Between the large end wheels of a sewer crawler sits a smaller driven wheel that hangs clear of a flat floor and grips only when the crawler straddles an edge. Design its tread, which is carried by an aluminium core 56 mm across and 19.7 mm long. The belly is 29 mm below the axle and the floor 67.5 mm below it; the edge must meet the tread well before the belly. The large wheels' tyres overlap it in side view and begin 23.7 mm outward from the core's inner end. Each wheel may carry 74 N and a torque of 7 N m, in wet grit. Yearly need: 600.

An outside diameter of 84 mm puts the tread 13 mm below the belly and keeps it 25.5 mm off a flat floor. It covers the core from 3 mm to 19.2 mm, which leaves 4.5 mm to the large tyres.

Natural rubber is pressed and cured straight onto the core, so no ring or screw has to hold it. At 7 N m the bond sees 250 N over about 2,850 mm², under 0.1 MPa.

Twenty-four rounded ribs, up to 4 mm deep, give edges that bite on a step. They run straight along the axle, so the mould draws off without side pieces. Only the inner 4 mm is at full diameter. From there the tread tapers to 65 mm across, which frees it from the mould and lets it climb an edge that meets it from the side. Under the grooves the rubber is 10 mm thick at the full diameter and 1.5 mm at the thin outer end.

The part in CadQuery (millimetres):

```python
"""Middle tyre. Z runs outward along the axle; the core's inner end is at Z = 1."""

import math
import cadquery as cq

MIDDLE_WHEEL_D = 84
RIBS = 24
HUB_LENGTH = 20.7
NECK_R = 28


def sin(a):
    return math.sin(math.radians(a))


def cos(a):
    return math.cos(math.radians(a))


def polar(r, a):
    return r * cos(a), r * sin(a)


def tread(crest, root, z):
    """The outline of the ribs at one height."""
    step = 360 / RIBS
    outline = cq.Workplane("XY", origin=(0, 0, z)).moveTo(*polar(root, -0.43 * step))
    for k in range(RIBS):
        a = k * step
        outline = outline.threePointArc(polar(crest, a), polar(root, a + 0.43 * step))
        if k < RIBS - 1:
            outline = outline.lineTo(*polar(root, a + 0.57 * step))
    return outline.close().val()


def tyre(bore, *rows):
    """Ribbed rubber through rows (crest radius, root radius, z)."""
    rubber = cq.Solid.makeLoft([tread(*row) for row in rows], True)
    hole = cq.Workplane("XY").circle(bore).extrude(HUB_LENGTH)
    return cq.Workplane(obj=rubber).cut(hole)


r = MIDDLE_WHEEL_D / 2

result = tyre(NECK_R, (r, r - 4, 4), (r, r - 4, 8), (NECK_R + 4.5, NECK_R + 1.5, HUB_LENGTH - 0.5))
```
